Design the root that carries a toy horse's right wing and lets a cam flap it. Take the hinge's middle as datum, with its axis along the horse. The saddle's seats are 1.6 mm bores reaching 2.95 mm either way, behind a 1.25 mm throat, with a 3.1 mm slot between them. The cam's rim runs 5.4 to 7.5 mm outboard of the hinge. It carries a follower of 1.2 mm radius whose centre moves from 1.9 mm below the hinge to 2.9 mm above it. That must swing the wing from 56 to 15 degrees off upright, and the wing's weight, 0.1 mN m, is all that holds it down. The wing is 0.2 mm film, about 10 mm wide where it begins, 6.8 mm from the hinge; it is fixed with tape, its trailing edge twisted 12 degrees outward. The yearly number is 100,000.

The swing sets the lever. With the toe 7.0 mm from the hinge, the follower's travel turns it from acos(2.9 / 7.0) = 66 degrees to acos(-1.9 / 7.0) = 106. Setting the toe 50 degrees out from the blade gives 16 to 56 degrees of lean, close enough to the brief.

The toe ends in a ball, with no edge to catch on the cam, since there is so little weight to push it past one.

The blade is 1.2 mm thick, 6.5 mm high and 9 to 14 mm wide, which gives the tape a flat face. It carries the 12 degree twist itself, so the film stays a flat cut piece. A stem 2.8 mm wide joins blade, toe and hinge, with 0.15 mm of play on each side in its slot.

The 1.4 mm hinge pins are part of the same ABS moulding. The mould parts through their middle and follows the twisted blade, so no slide is needed.

The model, in CadQuery:

```python
"""Wing holder right."""

import math
import cadquery as cq

WALL = 1.2
DRAFT = 1
HINGE_PIN = 1.4
HINGE_PIN_END = 2.8
STEM_W = 2.8
TOE, TOE_R = (4.5, 5.4), 1.2  # along the blade, out from it
BLADE = [(-4.6, 5.3), (4.6, 5.3), (6.8, 7.4), (7, 10.8), (-7.4, 11.8), (-6.8, 8.4)]
BLADE_TWIST = 12  # the trailing edge stands further out


def make_wing_holder_left():
    """About its hinge on x, with the blade along y and the toe that rides on the cam toward +z."""
    rise = math.tan(math.radians(BLADE_TWIST))
    draft = math.tan(math.radians(DRAFT))

    slab = (
        cq.Workplane("XY")
        .box(30, 30, WALL)
        .translate((0, 10, 0))
        .rotate((0, 0, 0), (0, 1, 0), -BLADE_TWIST)
    )
    blade = (
        cq.Workplane("XY")
        .polyline(BLADE)
        .close()
        .extrude(4, both=True)
        .edges("|Z")
        .fillet(0.8)
        .intersect(slab)
    )

    # The stem narrows both ways from z = 0
    half = STEM_W / 2
    drafted = (
        cq.Workplane("XZ")
        .polyline([
            (-half + 2 * draft, -2),
            (half - 2 * draft, -2),
            (half, 0),
            (half - 9 * draft, 9),
            (-half + 9 * draft, 9),
            (-half, 0),
        ])
        .close()
        .extrude(20, both=True)
    )
    stem = (
        cq.Workplane("YZ")
        .polyline([
            (0, -WALL / 2),
            (6.4, -WALL / 2 + rise * STEM_W / 2),
            (6.9, WALL / 2),
            (TOE[0], TOE[1] / 2),
            (-0.9, 0.9),
        ])
        .close()
        .extrude(half, both=True)
        .union(cq.Workplane("YZ").circle(half).extrude(half, both=True))
        .intersect(drafted)
    )

    # The toe is a ball-ended pin, with no edge to catch on the cam
    foot = TOE[0] + TOE_R + TOE[1] * draft
    diagonal = TOE_R * math.sqrt(0.5)
    toe = (
        cq.Workplane("YZ")
        .moveTo(TOE[0], 0)
        .lineTo(foot, 0)
        .lineTo(TOE[0] + TOE_R, TOE[1])
        .threePointArc((TOE[0] + diagonal, TOE[1] + diagonal), (TOE[0], TOE[1] + TOE_R))
        .close()
        .revolve(360, (TOE[0], 0, 0), (TOE[0], 1, 0))
    )

    lead = 0.2
    pin_r = HINGE_PIN / 2
    hinge_pin = (
        cq.Workplane("XY")
        .polyline([
            (-HINGE_PIN_END, 0),
            (-HINGE_PIN_END, pin_r - 0.6 * lead),
            (-HINGE_PIN_END + lead, pin_r),
            (HINGE_PIN_END - lead, pin_r),
            (HINGE_PIN_END, pin_r - 0.6 * lead),
            (HINGE_PIN_END, 0),
        ])
        .close()
        .revolve(360, (0, 0, 0), (1, 0, 0))
    )

    return blade.union(stem).union(toe).union(hinge_pin)


piece = make_wing_holder_left()

result = piece.mirror("XY")
```
